It replaces a 35 mm camera's back and joins a film magazine to it, light-tight. Datum: middle of the lower edge, rear face; x back, z up.
- Camera: rear face at x −10, opening 144 × 56. Foam 1.2 to 1.4 wide runs round its edge, 1.1 deep.
- Film: 35 wide, 0.15 thick, front face at x −12, middle at z 30. Sprocket at y 20; the film must stay on it.
- Gate, about y −10, z 30: pressure plate 42 × 34 × 3.5 with 2.5 mm ears, behind the film; two springs 4 across, 6 long, at ±11; edge guides, M2 at ±15, ±20.5.
- Two rollers, 11 × 38, on 4 mm pins at x −6.35, y ±55.
- Magazine at x 0: M2.5 at y ±68, z 12 and 44; 1 mm felt round each film passage.
- Side cheeks: M2 at x −4, z 3.5 and 52.5.
- Two a year.

Gate, rollers and light seal all depend on one another's position, so they belong in one solid piece. I mill it from 6061, 10 thick, and anodise it black against stray light. The gate's side is finished in one set-up.

A tongue 1 wide and 1.6 high runs round the front and presses 0.5 into the camera's foam. Behind each film passage a 0.8 deep rebate squeezes the 1 mm felt by 0.2.

The pressure plate sits in a pocket 2.5 deep, with 0.2 play all round. Its springs stand in holes 7.65 deep, which still leaves 2.35 of metal, so no light comes through there.

At the sprocket a pad 8 × 24 stands 1.6 proud. That leaves 0.25 behind the film, so it can't climb off the teeth.

The rollers turn in windows 15.5 × 38.3. Their pins enter from below, are held in nearly 11 mm of metal and locked by set screws from behind. A pocket 7 deep in the back saves weight.

CAD program (FreeCAD, mm):

```python
"""Adapter. It takes the place of the camera's back and carries the gate's guides, pressure plate, keeper and rollers."""

import math
import FreeCAD as App
import Part
from FreeCAD import Vector

CAP_HEAD = {1.6: 3, 2: 3.8, 2.5: 4.5, 3: 5.5, 4: 7, 6: 10}  # ISO 4762
CLEAR = {1.6: 1.8, 2: 2.4, 2.5: 2.9, 3: 3.4, 4: 4.5, 6: 6.6}
LEAD_IN = 0.3
PIN_SLIP = 0.02
LENS_Z = 6
FLANGE_X = 25.5
FILM_X = FLANGE_X + 46.5  # Nikon F mount: flange distance 46.5, throat 44
FILM_W = 35
FILM_T = 0.15
BODY_X1 = 74
BODY_Y0 = -64
BODY_Y1 = 84
BODY_W, BODY_Y = BODY_Y1 - BODY_Y0, (BODY_Y0 + BODY_Y1) / 2
WIND_AT = (66, 30)
MAG_X = 84
MAG_Z = -24
FILM_Z = LENS_Z - MAG_Z  # the film's middle over the magazine's underside
ADAPTER_T, ADAPTER_H = MAG_X - BODY_X1, 56
CHEEK_T = 2
CHEEK_SCREW_X = (-22, -4)
CHEEK_SCREW_IN = 3.5
ADAPTER_W = BODY_W - 2 * CHEEK_T
ADAPTER_SCREW_Y, ADAPTER_SCREW_Z, ADAPTER_SCREW_SUNK = 68, (12, 44), 4
TONGUE_W = 1
TONGUE_H = 1.6
SEAL_T = 1
SEAL_SQUEEZE = 0.2
ROLLER_D = 11
ROLLER_PIN_D = 4
ROLLER_Y = 55
GATE_ROLLER_X = FILM_X + FILM_T + ROLLER_D / 2 - MAG_X
GATE_ROLLER_L = 38
GATE_PIN_SCREW_Z = 5
GATE_WINDOW_Y, GATE_WINDOW_W, GATE_WINDOW_H, GATE_WINDOW_R, WINDOW_FELT_W = ROLLER_Y + 0.25, 15.5, GATE_ROLLER_L + 0.3, 2.5, 2.5
GATE_DEPTH = BODY_X1 - FILM_X
GUIDE_H = 6
GUIDE_SCREW = 15
GUIDE_PLAY = 0.02  # in all; the guides are lapped to it on the film in use
GUIDE_Z = (FILM_W + GUIDE_PLAY + GUIDE_H) / 2
KEEPER_L, KEEPER_H, KEEPER_T = 8, 24, GATE_DEPTH - FILM_T - 0.25  # between the rows of teeth, it keeps the film on the sprocket
PRESSURE_L, PRESSURE_H, PRESSURE_T, PRESSURE_POCKET, PRESSURE_PLAY = 42, 34, 3.5, 2.5, 0.2
EAR_ROOT = 22
EAR_TIP = 14
EAR_H = 2.5
GATE_SPRING, GATE_SPRING_Y = (4, 0.4, 6, 10), 11  # outside, wire, fitted and free length
SIDES = (-1, 1)
X, Y, Z = Vector(1, 0, 0), Vector(0, 1, 0), Vector(0, 0, 1)
CHEEK_BOLT_Z = (CHEEK_SCREW_IN, ADAPTER_H - CHEEK_SCREW_IN)
GUIDE_BOLTS = [(-BODY_Y + a * GUIDE_SCREW, FILM_Z + b * GUIDE_Z) for b in SIDES for a in SIDES]


def outline(corners):
    """A polygon in the YZ plane; the third number rounds that corner."""
    points = [Vector(0, u, v) for u, v, size in corners]
    rounds = []
    for i, (u, v, size) in enumerate(corners):
        p = points[i]
        back = (points[i - 1] - p).normalize()
        ahead = (points[(i + 1) % len(points)] - p).normalize()
        angle = back.getAngle(ahead) / 2
        reach = size / math.tan(angle)
        middle = p + (back + ahead).normalize() * (size / math.sin(angle) - size)
        rounds.append((p + back * reach, middle, p + ahead * reach))
    edges = []
    for i, (start, middle, end) in enumerate(rounds):
        edges.append(Part.Arc(start, middle, end).toShape())
        edges.append(Part.LineSegment(end, rounds[(i + 1) % len(rounds)][0]).toShape())
    return Part.Face(Part.Wire(edges))


def rounded_block(x0, x1, y, z, width, height, radius):
    """A block centred on y and z, with its edges along X rounded."""
    box = Part.makeBox(x1 - x0, width, height, Vector(x0, y - width / 2, z - height / 2))
    return box.makeFillet(radius, [e for e in box.Edges if abs(e.tangentAt(e.FirstParameter).x) > 0.9])


def holes(points, along, d, depth, mouth=0):
    """Holes that start at the points; mouth is the diameter of a 90 degree countersink."""
    tools = []
    for p in points:
        tools.append(Part.makeCylinder(d / 2, depth, Vector(*p), along))
        if mouth:
            tools.append(Part.makeCone(mouth / 2, d / 2, (mouth - d) / 2, Vector(*p), along))
    return tools


def seats(points, along, d, depth):
    """Reamed or bored holes with a lead-in."""
    return holes(points, along, d, depth, d + 2 * LEAD_IN)


def gate_window(side, depth, grow=0):
    return rounded_block(-depth, 0, side * GATE_WINDOW_Y, FILM_Z,
                         GATE_WINDOW_W + 2 * grow, GATE_WINDOW_H + 2 * grow, GATE_WINDOW_R + grow)


def pressure_outline():
    half = [(PRESSURE_L / 2, PRESSURE_H / 2, 3), (EAR_ROOT / 2, PRESSURE_H / 2, 4.5), (EAR_TIP / 2, PRESSURE_H / 2 + EAR_H, 3)]
    top = half + [(-u, v, r) for u, v, r in half[::-1]]
    return outline(top + [(-u, -v, r) for u, v, r in top])


half, front = ADAPTER_W / 2, -ADAPTER_T
spring_seat = FILM_T + PRESSURE_T + GATE_SPRING[2] - GATE_DEPTH
screws = [(front, side * ADAPTER_SCREW_Y, z) for side in SIDES for z in ADAPTER_SCREW_Z]

# the plate, with the tongue left standing around its front
adapter = Part.makeBox(ADAPTER_T + TONGUE_H, ADAPTER_W, ADAPTER_H, Vector(front - TONGUE_H, -half, 0))
adapter = adapter.cut(rounded_block(front - TONGUE_H, front, 0, ADAPTER_H / 2,
                                    ADAPTER_W - 2 * TONGUE_W, ADAPTER_H - 2 * TONGUE_W, 3.2))
keeper = rounded_block(front - KEEPER_T, front, WIND_AT[1] - BODY_Y, FILM_Z, KEEPER_L, KEEPER_H, 2)
adapter = adapter.fuse(keeper).removeSplitter()

cuts = []
for grow, depth in ((0, ADAPTER_T), (WINDOW_FELT_W, SEAL_T - SEAL_SQUEEZE)):
    cuts += [gate_window(side, depth, grow) for side in SIDES]
pressure = pressure_outline().makeOffset2D(PRESSURE_PLAY)
cuts.append(pressure.extrude(X * PRESSURE_POCKET).translated(Vector(front, -BODY_Y, FILM_Z)))
cuts.append(rounded_block(-7, 0, 30, FILM_Z, 24, 40, 5))  # lightening pocket in the back
cuts += holes([(front, -BODY_Y + a * GATE_SPRING_Y, FILM_Z) for a in SIDES], X, GATE_SPRING[0] + 1, spring_seat)
cuts += holes([(front, y, z) for y, z in GUIDE_BOLTS], X, 2, 6)
cuts += holes(screws, X, CLEAR[2.5], ADAPTER_T)
cuts += holes(screws, X, CAP_HEAD[2.5] + 0.5, ADAPTER_SCREW_SUNK)
cuts += seats([(GATE_ROLLER_X, side * ROLLER_Y, 0) for side in SIDES], Z, ROLLER_PIN_D + PIN_SLIP, FILM_Z)
cuts += holes([(0, side * ROLLER_Y, GATE_PIN_SCREW_Z) for side in SIDES], X * -1, 2.5, -GATE_ROLLER_X)
for side in SIDES:
    cuts += holes([(CHEEK_SCREW_X[1], side * half, z) for z in CHEEK_BOLT_Z], Y * -side, 2, 6)
for tool in cuts:
    adapter = adapter.cut(tool)

result = adapter.removeSplitter()
Part.show(result)
```
